Design the cloth skin for the stiff leaves of a book-like bag that carries a sign 1,290 mm tall. Two skins, sewn together round the edge, enclose a stiffening board 774 x 1,294 x 5 mm and a 3 mm layer of foam of the same outline. The seams must stay clear of the board, which slides in last through the open top. A cloth spine is sewn 10 mm on to one long edge, and pockets, straps and tapes are stitched on while the skin lies flat. The finished leaf may be up to 10 mm thick. The bag is used in rain and dirt and is rubbed against fences and van floors. With four skins to a bag, 4,000 are needed each year.

Coated nylon cloth, 0.5 mm thick, stands rain and rubbing and can be sewn flat. It is cut on the table, so it needs no tool.

The size follows from the stiffening board. I allow 10 mm all round for the seam and 0.5 mm of play, so the flat face is 795 x 1,315 mm. All four edges are turned in, so that no raw edge shows and the stitches pass through doubled cloth.

Board, foam, play and two cloths make a leaf 9.5 mm thick. Each skin's edge therefore turns in with an outside radius of 2.4 mm, and the two turned edges together fill that thickness. The leaf comes out at 800 x 1,320 mm.

The 10 mm allowances are mitred at the corners and notched 1 mm at each end, so they lie side by side and do not pile up.

The model, in CadQuery:

```python
"""Bag panel."""

import cadquery as cq

LEAF_W, LEAF_H = 800, 1320
CLOTH_T, SEAM, NOTCH = 0.5, 10, 1  # coated nylon, every edge turned in
STIFFENER_T = 5
PADDING_T = 3
SLEEVE_PLAY = 0.5  # of the stiffener, under the foam and inside the loose edges of the seam allowances
LEAF_T = STIFFENER_T + SLEEVE_PLAY + PADDING_T + 2 * CLOTH_T
EDGE_R = LEAF_T / 4  # outside of a panel's turned-in edge
FACE_W, FACE_H = LEAF_W - 2 * EDGE_R, LEAF_H - 2 * EDGE_R


def turned_edge(length, radius):
    """A seam allowance along x, folded up from +y and mitred where it lies back over the cloth."""
    fold = (
        cq.Workplane("YZ")
        .moveTo(0, 0)
        .threePointArc((radius, radius), (0, 2 * radius))
        .lineTo(0, 2 * radius - CLOTH_T)
        .threePointArc((radius - CLOTH_T, radius), (0, CLOTH_T))
        .close()
        .extrude(length / 2, both=True)
    )
    allowance = (
        cq.Workplane("XY", origin=(0, 0, 2 * radius - CLOTH_T))
        .polyline([
            (length / 2, 0),
            (length / 2 - SEAM, -SEAM),
            (SEAM - length / 2, -SEAM),
            (-length / 2, 0),
        ])
        .close()
        .extrude(CLOTH_T)
    )
    return fold.union(allowance)


end = turned_edge(FACE_W - 2 * NOTCH, EDGE_R).translate((0, FACE_H / 2, 0))
side = (
    turned_edge(FACE_H - 2 * NOTCH, EDGE_R)
    .rotate((0, 0, 0), (0, 0, 1), -90)
    .translate((FACE_W / 2, 0, 0))
)

cloth = cq.Workplane("XY").box(FACE_W, FACE_H, CLOTH_T, centered=(True, True, False))
for edge in (end, side):
    cloth = cloth.union(edge).union(edge.rotate((0, 0, 0), (0, 0, 1), 180))

result = cloth
```
